The owner of a pool robot reads its state from one small light on top. The lamp itself is inside a sealed box, and your part brings its light out.

Heights are from the outer face of the box's roof. The roof is 3 mm thick and has a 4.1 mm hole. The lamp sits on a board whose upper face is at −11 mm; keep 2.5 mm above that face free for it. Outside, the light has to reach the robot's top surface at +14.5 mm, through a 4.6 mm hole in two covers that the box later enters from below.

The joint in the roof must stay tight under 2 m of water, and pressure or a poke from outside must not push the part in. Sun and chlorinated water reach its upper end. We build 50,000 robots a year, with one light each.

A clear rod guides the light by itself, so no lamp or wire needs to leave the sealed box. PC is clear and survives a poke, but plain PC yellows in the sun, so the grade must be a clear, UV-stabilised one. The part is moulded in one piece.

The rod is 4 mm across and runs from −8 mm, 3 mm above the board, to +14.5 mm, flush with the top. Both ends narrow by 0.6° per side for draft, so the upper end also finds its way into the 4.6 mm hole as the box goes in.

A collar, 6.4 mm across and 1.2 mm thick, lies on the roof. It stops the rod from being pushed in and gives the adhesive a flat ring to seal on, besides the 0.05 mm gap in the hole. At 2 m the water presses on the rod with only 0.02 × 12.6 = 0.25 N.

The mould parts at the collar and is fed there, so the gate's mark stays out of the light's path.

The part in CadQuery (millimetres):

```python
"""Lens."""

from math import radians, tan
import cadquery as cq

LEAST_DRAFT = 0.6
DOME = [(66, 188, 122, 22), (68, 176, 117, 24), (71, 158, 111, 30), (75, 141, 107, 37), (87, 132, 103, 41), (104, 131, 98, 43),
        (121, 130, 95, 44), (139, 127, 92, 45), (154, 119, 91, 45), (167, 107, 90, 44), (178, 93, 87, 42), (185, 78, 81, 39),
        (189.5, 61, 72, 35), (192, 46, 61, 30)]
TOP = DOME[-1][0]
COVER_GAP = 0.3
COVER_T = 2.2
COVER_TOP = TOP + COVER_GAP + COVER_T
PUMP_Z = 111
ROOF = 69
LENS_D = 4
WELL_TOP = COVER_TOP - PUMP_Z
BOARD_Z = 58


def lean(height, angle):
    return height * tan(radians(angle))


r = LENS_D / 2
flange_r = (LENS_D + 2.4) / 2
flange_t = 1.2
bottom = BOARD_Z + 3 - ROOF
top = WELL_TOP - ROOF

lens = (
    cq.Workplane("XZ")
    .polyline([
        (0, bottom),
        (r - lean(-bottom, LEAST_DRAFT), bottom),
        (r, 0),
        (flange_r, 0),
        (flange_r, flange_t),
        (r, flange_t),
        (r - lean(top - flange_t, LEAST_DRAFT), top),
        (0, top),
    ])
    .close()
    .revolve(360, (0, 0), (0, 1))
)

result = lens
```
